Every control surface on the drone is turned by a pushrod through a small lever, and that lever is your part. Datum: the hinge line of the surface, y forward, z up.

The hinge is a 2 mm steel wire, which passes through the lever. The pushrod's clevis has a 2 mm pin, 16 mm below the hinge, and a fork 2.2 mm wide. Play at the pin shows up as flutter, so keep it to a few hundredths.

The lever is glued into a slot in a nylon surface. Above and below the hinge the surface is 4 to 6 mm deep, and it tapers to a thin edge at least 35 mm behind. The lever swings 28 degrees either way through a slot 4 mm wide in the wing.

The servo's peak is 0.9 N m on an arm of the same 16 mm, so the rod pulls with 56 N. Outdoor use. Four per aircraft, 160 a year.

A flat plate does this job: laser-cut 6061-T6, 2 mm thick. It fits the 2.2 mm fork and leaves 1 mm each side in the wing's slot. Anodising protects it in the rain.

Both holes, at the hinge and 16 mm below it, are reamed to 2.03 mm. On 2 mm wire and pin that leaves 0.03 mm of play, which a laser-cut hole would not hold. The pin presses with 56 / (2 × 2) = 14 MPa, little for this alloy, and about 2 mm of metal remains round the lower hole.

The foot runs 20 mm back inside the surface and rises 2.8 mm above the hinge, so it stays under the upper skin. That length gives the glue a long lever against the rod's 0.9 N m. From the foot's end a straight edge slopes down to the pin, which makes the plate a triangle, stiff in the direction of pull. The lower corners are rounded to 2.5 mm.

The part in FreeCAD (millimetres):

```python
"""Horn. The origin is on the hinge line, in the middle of the plate's thickness. Here x runs forward (the brief's y), y up (the brief's z) and z along the hinge."""

import FreeCAD as App
import Part
from FreeCAD import Vector

PIVOT_HOLE = 2.03
ARM, ARM_THICK = 16, 2  # servo arm and horn are alike, so the surface turns as far as the servo
HORN_OUTLINE = [(3, 2.8), (3, -ARM - 3), (-2.5, -ARM - 3), (-20, -4.5), (-20, -1.5), (-3, 2.8)]

points = [Vector(x, y, -ARM_THICK / 2) for x, y in HORN_OUTLINE]
outline = Part.makePolygon(points + points[:1])
p = Part.Face(outline).extrude(Vector(0, 0, ARM_THICK))

# the two upright edges at the low end
corners = [e for e in p.Edges if abs(e.CenterOfMass.z) < 0.01 and e.CenterOfMass.y < -ARM - 2.99]
p = p.makeFillet(2.5, corners)

for y in (0, -ARM):
    p = p.cut(Part.makeCylinder(PIVOT_HOLE / 2, ARM_THICK + 2, Vector(0, y, -ARM_THICK / 2 - 1)))

result = p
Part.show(result)
```
